Six springs close a servo motor's holding brake; this body holds them, and the coil that pulls the armature back. Heights count from its mounting face.

- Bracket: 24 mm bore, 2.4 mm deep, for centring. Three M3 screws at radius 29 mm (0°, 120°, 240°) enter 7 mm.
- Shaft: 11.8 mm, passes through.
- Coil: 51 mm outside, 32.2 mm bore, 18.5 mm long, potted; 330 ampere-turns when hot. Its wires leave toward the bracket at radius 23.5 mm, 195°.
- Armature: flat steel, 68 mm across, 0.20 to 0.24 mm off the pole face at 25 mm. It must come against 215 N, and let go when the current stops.
- Springs: 5 mm across, 14.2 mm long when loaded, at radius 30 mm, every 60° from 0°.
- Brake plate: three M3 screws at radius 30 mm (90°, 210°, 330°) enter 7.2 mm. Round each, a spacer 6 mm across stands on the pole face.
- Three M3 screws run past at radius 33 mm (30°, 150°, 270°).
- Room: 70 mm across. 20,000 a year.

The body carries the coil's flux, so it is low-carbon steel, S235. It is round and deep, and is turned from bar and then drilled; the scallops in its rim are milled.

It is 68 mm across, like the armature. A ring pocket from 32 to 52 mm, 19.5 mm deep, takes the coil and its potting. Inside it stands a pole with a 14 mm bore for the shaft, outside it a pole 8 mm wide, which has room for the springs and screws. The back is 5.5 mm thick. At the inner pole's edge that gives the flux 2π × 16 × 5.5 = 553 mm², against 650 mm² of pole.

The inner pole is ground 0.03 mm lower than the outer, so the armature never seats on both and remanence can't hold it.

The spring pockets are 14 mm deep. Three mounting threads lie right behind them, and 1.5 mm of steel remains between. Three 8 mm scallops in the rim let the long screws pass. A 2 mm pilot centres the body. Round its root a groove, 1 mm wide and 0.3 mm deep, is turned into the mounting face, and the tool's 0.2 mm radius lies in it. Without the groove, that radius would foul the sharp edge of the bracket's bore and hold the body about 0.1 mm off its seat.

The model, in FreeCAD:

```python
"""Magnet body."""

import math
import FreeCAD as App
import Part
from FreeCAD import Vector

LEAD_IN = 0.5
SPIGOT_PLAY = 0.04
COIL_HOLE_R = 23.5
COIL_HOLE_ANGLE = 195
SCREW_ANGLE = 30  # first of the three long screws that run past
MAGNET_D, MAGNET_BORE, MAGNET_L, MAGNET_PILOT_D, MAGNET_PILOT_L = 68, 14, 25, 24, 2
ROOT_GROOVE_W, ROOT_GROOVE_DEPTH, ROOT_R = 1, 0.3, 0.2  # sinks the radius at the pilot's root below the seat, clear of the bore's sharp edge
POLE_RELIEF = 0.03  # the inner pole lies lower than the outer, so that remanence can't hold the brake open
SCALLOP_R, SCALLOP_D = 35, 8  # the long screws pass the magnet
MOUNT_R, MOUNT_TAP, MOUNT_DRILL = 29, 8, 9  # screws into the magnet's back
POCKET_ID = 32
POCKET_OD = 52
POCKET_DEPTH = 19.5
COIL_HOLE_D = 4
BRAKE_R = 30  # circle of the springs and spacers
SPRING_HOLE = 5.5
SPRING_DEPTH = 14
STACK_TAP, STACK_DRILL = 8.5, 10.5


def slope(degrees):
    return math.tan(math.radians(degrees))


def polar(radius, degrees):
    return radius * math.cos(math.radians(degrees)), radius * math.sin(math.radians(degrees))


def circle_of(radius, count, first=0):
    return [polar(radius, first + 360 * k / count) for k in range(count)]


SCALLOPS = circle_of(SCALLOP_R, 3, SCREW_ANGLE)
BRAKE_SCREWS = circle_of(MOUNT_R, 3)
SPACERS = circle_of(BRAKE_R, 3, SCREW_ANGLE + 60)
SPRINGS = circle_of(BRAKE_R, 6, SCREW_ANGLE + 30)
COIL_HOLE = polar(COIL_HOLE_R, COIL_HOLE_ANGLE)


def section(corners):
    """A closed outline through (radius, z) corners; a third number rounds that corner."""
    points = [Vector(corner[0], 0, corner[1]) for corner in corners]
    count = len(points)
    bends = []
    for i, (r, z, *radius) in enumerate(corners):
        p = points[i]
        if not radius:
            bends.append([p])
            continue
        back = (points[i - 1] - p).normalize()
        ahead = (points[(i + 1) % count] - p).normalize()
        half = back.getAngle(ahead) / 2
        reach = radius[0] / math.tan(half)
        inward = (back + ahead).normalize()
        middle = p + inward * (radius[0] / math.sin(half) - radius[0])
        bends.append([p + back * reach, middle, p + ahead * reach])
    edges = []
    for i, bend in enumerate(bends):
        if len(bend) == 3:
            edges.append(Part.Arc(*bend).toShape())
        edges.append(Part.LineSegment(bend[-1], bends[(i + 1) % count][0]).toShape())
    return Part.Face(Part.Wire(edges))


def drill(places, d, depth, tap, tap_depth):
    """Blind holes that end in the drill's point, and their thread at the major diameter."""
    r = d / 2
    top = [(tap / 2, 0), (tap / 2, -tap_depth), (r, -tap_depth)]
    outline = section([(0, 0), *top, (r, -depth), (0, -depth - r * slope(20))])
    hole = outline.revolve(Vector(0, 0, 0), Vector(0, 0, 1), 360)
    return [hole.translated(Vector(*place)) for place in places]


def step(d, z, way):
    """Corners of the lead-in of a diameter that starts at z and runs that way."""
    return [(d / 2 - LEAD_IN, z), (d / 2, z + way * LEAD_IN)]


PILOT_R = (MAGNET_PILOT_D - SPIGOT_PLAY) / 2
ROOT_GROOVE = [(PILOT_R + ROOT_GROOVE_W, 0), (PILOT_R + ROOT_GROOVE_W, ROOT_GROOVE_DEPTH, ROOT_R), (PILOT_R, ROOT_GROOVE_DEPTH, ROOT_R)]
MAGNET_FRONT = [(MAGNET_D / 2, LEAD_IN), (MAGNET_D / 2 - LEAD_IN, 0), *ROOT_GROOVE, *step(MAGNET_PILOT_D - SPIGOT_PLAY, -MAGNET_PILOT_L, 1)[::-1]]

outline = section([*MAGNET_FRONT, (MAGNET_BORE / 2, -MAGNET_PILOT_L), (MAGNET_BORE / 2, MAGNET_L), *step(MAGNET_D, MAGNET_L, -1)])
body = outline.revolve(Vector(0, 0, 0), Vector(0, 0, 1), 360)

floor = Vector(0, 0, MAGNET_L - POCKET_DEPTH)
pocket = Part.makeCylinder(POCKET_OD / 2, POCKET_DEPTH, floor).cut(Part.makeCylinder(POCKET_ID / 2, POCKET_DEPTH, floor))
body = body.cut(pocket)
body = body.cut(Part.makeCylinder(POCKET_OD / 2, POLE_RELIEF, Vector(0, 0, MAGNET_L - POLE_RELIEF)))

holes = [Part.makeCylinder(SPRING_HOLE / 2, SPRING_DEPTH, Vector(x, y, MAGNET_L - SPRING_DEPTH)) for x, y in SPRINGS]
holes += [Part.makeCylinder(SCALLOP_D / 2, MAGNET_L, Vector(x, y, 0)) for x, y in SCALLOPS]
holes.append(Part.makeCylinder(COIL_HOLE_D / 2, MAGNET_L - POCKET_DEPTH, Vector(*COIL_HOLE, 0)))
holes += drill([(x, y, MAGNET_L) for x, y in SPACERS], 2.5, STACK_DRILL, 3, STACK_TAP)
holes += [
    hole.rotated(Vector(0, 0, 0), Vector(0, 1, 0), 180)
    for hole in drill([(-x, y, 0) for x, y in BRAKE_SCREWS], 2.5, MOUNT_DRILL, 3, MOUNT_TAP)
]
for hole in holes:
    body = body.cut(hole)

result = body.removeSplitter()
Part.show(result)
```
